Rear rim of a tool case's wooden lid, hinged to the base.
- Positions run from mid-length, the lower edge (seam) and the outer face. Length 560; lid surface at z 33.
- Two hinges at x ±219: leaves 60 long, 1.5 thick, three 2.5 × 16 wood screws each, 22 apart and 5.5 from the outer face, entering from the seam. The rims must meet before the leaves do.
- Each hinge bears about 120 N when the open lid is pushed against its stop.
- Two studs, 6 high, at x ±255, z 17, with 2.5 × 12 screws. The case stands on these and two more.
- Each end wall brings three fingers, 4.9 high and 10 long, at z 0 to 5, 10 to 15 and 20 to 25.
- A 6 mm top panel lies flush at z 33, its edge hidden, 4.1 behind the outer face; corner radius 5.
- Dry to damp rooms. 3,000 a year.

The hinge screws need depth of wood above the seam. Their 1.8 mm pilots end at z 17.6, and the ledge under the panel is at z 27, so 9.4 mm of oak is left over the tips.

The board is 10 mm oak with lengthwise grain, routed from strip. Mortises of 60.4 × 1.6 mm, cut through the full thickness, let the leaves lie 0.1 mm below the rim, so wood closes on wood.

Stud pilots go 7 mm in from the outside for screws that enter 6 mm, and leave 3 mm of wall. They lie 14 mm along from the nearest hinge screw.

The panel's rebate is 6 mm deep behind a 4 mm lip, whose edge is rounded to 3 mm. Three fingers a side, the top one 8 mm high, join the end walls.

The model, in FreeCAD:

```python
"""Lid back."""

import FreeCAD as App
import Part
from FreeCAD import Vector

length = 560
lid_h = 33
wall, finger, glue_line = 10, 5, 0.1
corner_r, edge_r, rim_break = 4, 3, 0.5
fit = 0.2  # play in grooves, housings and mortises
panel_t, lip, rebate_r = 6, 4, 5  # the plywood top lies flush in a rebate, inside a rounded lip of solid oak
pilot_d = 1.8
pilot_depth = 7
latch_x = 219
hinge_x = latch_x
hinge_l = 60
mortise_depth = 1.6
hinge_screw_pitch, hinge_screw_in, hinge_screw_l = 22, 5.5, 16
stud_x = 255
stud_in = 16
hinge_holes = [s * hinge_x + k * hinge_screw_pitch for s in (-1, 1) for k in (-1, 0, 1)]
lid_stud_holes = [(s * stud_x, lid_h - stud_in) for s in (-1, 1)]

# Middles of the gaps between the wall's fingers
gap_heights = [(row + 0.5) * finger for row in range(0, lid_h // finger, 2)]


def round_front(box, radius):
    """Round the two upright edges at the front of a box."""
    edges = [
        e
        for e in box.Edges
        if abs(e.Vertexes[0].Z - e.Vertexes[1].Z) > 1e-6
        and e.CenterOfMass.y < box.CenterOfMass.y
    ]
    return box.makeFillet(radius, edges)


def rim_edges(shape, z):
    """Edges of the wall at height z, save the one along its inner face."""
    return [
        e
        for e in shape.Edges
        if all(abs(v.Z - z) < 1e-6 for v in e.Vertexes)
        and e.CenterOfMass.y < wall - 1e-6
    ]


# A wall along x with its outer face on y = 0 and fingers at both ends
board = round_front(Part.makeBox(length, wall, lid_h, Vector(-length / 2, 0, 0)), corner_r)
board = board.makeChamfer(rim_break, rim_edges(board, 0))
board = board.makeFillet(edge_r, rim_edges(board, lid_h))

gap_h = finger + glue_line
gaps = [
    Part.makeBox(2 * wall, 4 * wall, gap_h, Vector(s * length / 2 - wall, -2 * wall, z - gap_h / 2))
    for s in (-1, 1)
    for z in gap_heights
]
rebate = round_front(
    Part.makeBox(length - 2 * lip, 2 * wall, panel_t, Vector(-length / 2 + lip, lip, lid_h - panel_t)),
    rebate_r,
)

# The rim is cut out and drilled for the hinges
mortise_l = hinge_l + 2 * fit
mortises = [
    Part.makeBox(
        mortise_l, 4 * wall, 2 * mortise_depth, Vector(x - mortise_l / 2, -2 * wall, -mortise_depth)
    )
    for x in (-hinge_x, hinge_x)
]
hinge_pilots = [
    Part.makeCylinder(pilot_d / 2, hinge_screw_l + mortise_depth, Vector(x, hinge_screw_in, 0))
    for x in hinge_holes
]

stud_pilots = [
    Part.makeCylinder(pilot_d / 2, pilot_depth, Vector(x, 0, z), Vector(0, 1, 0))
    for x, z in lid_stud_holes
]

result = board
for tool in gaps + [rebate] + mortises + hinge_pilots + stud_pilots:
    result = result.cut(tool)
result = result.removeSplitter()
Part.show(result)
```
